Give the thumb a soft end that grips and passes pressure to the touch sensor beneath it. Origin is the tip's hinge, y toward the pad, z to the tip.

It goes over an aluminium blade 8 mm wide, from y = −2 to 2. Its front is straight up to z = 27.2, then curves back through 55° on a 6 mm radius and ends at z = 32.4. Its back slopes forward from z = 30 to y = −1 at that end. A film sensor, 5.5 mm wide and 0.2 mm thick, is bonded along that front. Its stiff end, 1 mm thick, reaches up to z = 17.3 and must not be pressed.

Below, a hard sleeve ends at z = 15, where it is 16.4 mm wide and 13.8 mm deep; the skin should run on smoothly. The thumb ends at z = 35.

The pinching face is flat, centred at y = 2.0, z = 33.0, turned 55° from y toward the tip. It pinches with 15 N and sees 49 N at worst. 1,000 a year.

Grip and an even pressure on the film call for solid rubber that touches it everywhere, so the cap is moulded in NBR in one piece and bonded on. Transfer moulding through the lower rim keeps the gate mark off the gripping face, against the sleeve.

Outside, it takes up the sleeve's 16.4 by 13.8 mm at z = 15, narrows a little and closes in a dome at z = 35. A flat is cut across the dome at the pinching angle. It leaves 2 mm of rubber over the film there, thin enough to feel through, and more over the straight part.

The hollow follows the blade with 0.05 mm of play, up to 0.12 mm behind its sloping tip, and over the film it stands 0.2 mm off the blade, so the rubber bears on the sensor. Round the stiff end there is a pocket with 0.2 mm of air above and 0.5 mm ahead. The steel core that forms the hollow leaves through the open end.

The hollow ends at z = 32.6, and its back slopes from y = −1 there to y = −2.05 at z = 30, close behind the blade. With a straight back it would run on to z = 33.2, and its two back corners there would leave less than 0.2 mm of rubber under the dome, which would tear. The slope leaves over 0.9 mm.

The model, in CadQuery:

```python
"""Thumb cap."""

import math
import cadquery as cq

THUMB_TIP_LENGTH = 35
SENSOR_HALF, SENSOR_T, SENSOR_LEGS = 2.75, 0.2, (13.9, 0.5)  # the sensor's film lies along the core and bends over its nose
READOUT_T, READOUT_LENGTH, READOUT_ROOM = 1, 4, (0.2, 0.5)  # the sensor's stiff end, with chip and leads; the room above it and ahead of it
NOSE_R, NOSE_BEND, PULP = 6, 55, 2  # PULP: rubber between the sensor and the flat by which a tip pinches
PINCH_SETBACK = 1.6  # from the end of the bend back to the middle of that flat
THUMB_NOSE = (-4, 27.2)
NOSE_DEPTH = 2.65  # from the hollow's face at the end of the bend in to the corner where its back begins to slope
DRAFT = 1.5
THUMB_CORE_HALF = 4
CAP_ROWS = [(15, 8.2, 6.9, 2.6), (21, 7.9, 6.5, 2.6), (THUMB_TIP_LENGTH, 7.2, 5.6, 2.6)]  # z, half width, half depth, squareness
CAP_DOME = 7


def arch(z, half, high, n, count):
    """Half a section, over its crown at y = high; n = 2 is an ellipse and 6 nearly square."""
    lean = math.tan(math.radians(DRAFT)) * abs(high)
    fine = []
    for k in range(401):
        cos, rise = math.cos(k * math.pi / 400), math.sin(k * math.pi / 400) ** (2 / n) if k < 400 else 0
        fine.append(cq.Vector((half - lean * rise) * math.copysign(abs(cos) ** (2 / n), cos), high * rise, z))
    run = [0]
    for a, b in zip(fine, fine[1:]):
        run.append(run[-1] + (b - a).Length)
    points = [fine[0]]
    for k in range(1, count):
        s = run[-1] * k / count
        i = next(i for i in range(400) if run[i + 1] > s)
        points.append(fine[i] + (fine[i + 1] - fine[i]) * ((s - run[i]) / (run[i + 1] - run[i])))
    points.append(fine[-1])
    ways = [cq.Vector(-lean, way * high, 0).normalized() * (run[-1] / count) for way in (1, -1)]
    return cq.Edge.makeSpline(points, tangents=ways, parameters=list(range(count + 1)), scale=False)


def even(rows, count):
    """Rows at even steps, on curves that pass through the given ones and never overshoot them."""
    steps = [math.hypot(b[0] - a[0], max(abs(v - u) for u, v in zip(a[1:3], b[1:3]))) for a, b in zip(rows, rows[1:])]
    rates = [[(v - u) / h for u, v in zip(a, b)] for a, b, h in zip(rows, rows[1:], steps)]
    slopes = [rates[0], *([2 * p * q / (p + q) if p * q > 0 else 0 for p, q in zip(a, b)] for a, b in zip(rates, rates[1:])), rates[-1]]
    out = []
    for i in range(count):
        s, k = i * sum(steps) / (count - 1), 0
        while k < len(steps) - 1 and s > steps[k]:
            s, k = s - steps[k], k + 1
        t, h = s / steps[k], steps[k]
        out.append([(1 + 2 * t) * (1 - t) ** 2 * a + t * (1 - t) ** 2 * h * p + t * t * (3 - 2 * t) * b + t * t * (t - 1) * h * q for a, b, p, q in zip(rows[k], rows[k + 1], slopes[k], slopes[k + 1])])
    return out


def skin(rows, dome, points=16, sections=20):
    """A smooth domed solid along Z."""
    *rows, (z, half, high, n) = rows
    for f in (1, 0.99, 0.97, 0.93, 0.87, 0.8, 0.7, 0.6, 0.5, 0.4, 0.3, 0.2, 0.12):
        rows.append((z - dome * (1 - math.sqrt(1 - f * f)), half * f, high * f, n))
    wires = [
        cq.Wire.assembleEdges([arch(z, half, way * high, n, points) for way in (-1, 1)])
        for z, half, high, n in even(rows, sections)
    ]
    return cq.Workplane(obj=cq.Solid.makeLoft(wires))


def flexed(point, angle):
    """A point (y, z) turned toward the pads."""
    cos, sin = math.cos(math.radians(angle)), math.sin(math.radians(angle))
    return point[0] * cos + point[1] * sin, point[1] * cos - point[0] * sin


def pinch_flat(nose):
    """The middle of a pad's flat, with Z pointing out of it."""
    y, z = flexed((NOSE_R + SENSOR_T + PULP, -PINCH_SETBACK), -NOSE_BEND)
    return cq.Plane(origin=(0, nose[0] + y, nose[1] + z), xDir=(1, 0, 0), normal=(0, *flexed((1, 0), -NOSE_BEND)))


def nose_room(nose, half, lift, length, reach):
    """The room in a rubber pad for a core's nose, or with a lift for the sensor on it."""
    r = NOSE_R + lift
    end, back = flexed((r, reach), -NOSE_BEND), flexed((r - NOSE_DEPTH, 0), -NOSE_BEND)  # the back slopes with the blade's, to keep the rubber thick under the dome
    return (
        cq.Workplane("YZ", origin=(0, *nose))
        .moveTo(r, -length)
        .lineTo(r, 0)
        .threePointArc(flexed((r, 0), -NOSE_BEND / 2), flexed((r, 0), -NOSE_BEND))
        .lineTo(*end)
        .lineTo(*back)
        .lineTo(back[0], -length)
        .close()
        .extrude(half + 0.05, both=True)
    )


def readout_room(nose, length):
    """The pocket that keeps pad, cap or sleeve off the sensor's stiff end."""
    half, above, ahead = SENSOR_HALF + 0.05, *READOUT_ROOM
    return (
        cq.Workplane("XY")
        .box(2 * half, READOUT_T + above, length + READOUT_LENGTH + ahead - SENSOR_LEGS[0], centered=(True, False, False))
        .translate((0, nose[0] + NOSE_R, nose[1] - length))
    )


# The room of the thumb's core with its sensor.
length, reach = SENSOR_LEGS[0] + 1, SENSOR_LEGS[1] + 0.1

cap = (
    skin(CAP_ROWS, CAP_DOME)
    .cut(cq.Workplane(pinch_flat(THUMB_NOSE)).rect(60, 60).extrude(30))
    .cut(nose_room(THUMB_NOSE, THUMB_CORE_HALF, 0.05, length, reach))
    .cut(nose_room(THUMB_NOSE, SENSOR_HALF, SENSOR_T, length, reach))
    .cut(readout_room(THUMB_NOSE, length))
)

result = cap
```
